Please design the closure behind the worm that swings a robotic hand's thumb. The worm goes into its aluminium housing from this end, and your part then carries the worm's rear bearing.

Datum is the housing's flat rear face; depths run inward. The housing has an M10 x 0.5 thread, 3.6 mm deep. The bearing is a bronze bush with a body 6.03 mm across and 1.7 mm long, and a flange 7.6 mm across and 0.7 mm thick. Its running face must lie at 3.6 mm, because that sets the worm's 0.1 mm end play. The worm's 4 mm journal reaches back to a depth of 0.8 mm.

A stalled drive pushes outward with 136 N. Outside, a cover leaves a round recess 12.6 mm across and 2.5 mm deep. On one side the housing itself rises 2 mm at 45°, starting 6 mm from the thread's axis. Assemblers need to get it out again with an ordinary tool. 120 a year.

End play depends on one distance, from the shoulder that meets the housing to the face under the bush's flange. I make that 2.9 mm, which with the 0.7 mm flange puts the running face at 3.6 mm. Both faces are turned on one piece of 7075 bar. The 2.9 mm needs limits of ±0.02 mm, since a general ±0.1 mm could use up the whole end play.

The M10 x 0.5 thread is only 1.7 mm long, chamfer included. It shears over roughly 20 mm², so 136 N makes about 7 MPa. Behind it a 9.2 mm relief, 1.2 mm long, lets the thread run out, so the shoulder seats fully.

The bush presses into a 6 mm blind bore, 2.6 mm deep. That leaves 0.5 mm beyond the journal's end.

The head is 11.4 mm across and 2.2 mm high, inside the cover's recess. The recess would take a 12 mm head, but its edge would just meet the foot of the housing's slope, with no clearance: a slope cut 0.1 mm too near would lift that edge as much and keep the shoulder from seating. At 11.4 mm the head leaves 0.3 mm there. A slot 1.5 mm wide and 1 mm deep takes a flat screwdriver.

The part in CadQuery (millimetres):

```python
"""Swing plug. Z is the worm's axis and runs inward; the housing's rear face, the brief's datum, is at z = -8 (HUMP_REAR)."""

import cadquery as cq

WORM_REAR = -4.4
THRUST_D = 6
THRUST_FLANGE = 0.7
CAP_THREAD = 10
HUMP_REAR = -8
SWING_PLUG_HEAD_D, SWING_PLUG_HEAD = 11.4, 2.2  # the head clears the foot of the housing's slope by 0.3

CAP_FACE = WORM_REAR - THRUST_FLANGE
CAP_RELIEF = 1.2
CAP_RELIEF_D = 9.2
CAP_BORE = 2.6
CAP_SPIGOT = [(0, CAP_FACE - CAP_BORE), (THRUST_D / 2, CAP_FACE - CAP_BORE), (THRUST_D / 2, CAP_FACE - 0.2), (THRUST_D / 2 + 0.2, CAP_FACE), (CAP_THREAD / 2 - 0.35, CAP_FACE),
              (CAP_THREAD / 2, CAP_FACE - 0.35), (CAP_THREAD / 2, HUMP_REAR + CAP_RELIEF), (CAP_RELIEF_D / 2, HUMP_REAR + CAP_RELIEF), (CAP_RELIEF_D / 2, HUMP_REAR)]
SWING_PLUG_CROWN = [(SWING_PLUG_HEAD_D / 2, HUMP_REAR), (SWING_PLUG_HEAD_D / 2, HUMP_REAR - SWING_PLUG_HEAD + 0.5), (SWING_PLUG_HEAD_D / 2 - 0.5, HUMP_REAR - SWING_PLUG_HEAD), (0, HUMP_REAR - SWING_PLUG_HEAD)]
SWING_PLUG_SLOT = (1.5, 1)

plug = cq.Workplane("XZ").polyline(CAP_SPIGOT + SWING_PLUG_CROWN).close().revolve(360, (0, 0), (0, 1))
slot = (
    cq.Workplane("XY", origin=(0, 0, HUMP_REAR - SWING_PLUG_HEAD))
    .box(SWING_PLUG_SLOT[0], 2 * SWING_PLUG_HEAD_D, SWING_PLUG_SLOT[1], centered=(True, True, False))
)

result = plug.cut(slot)
```
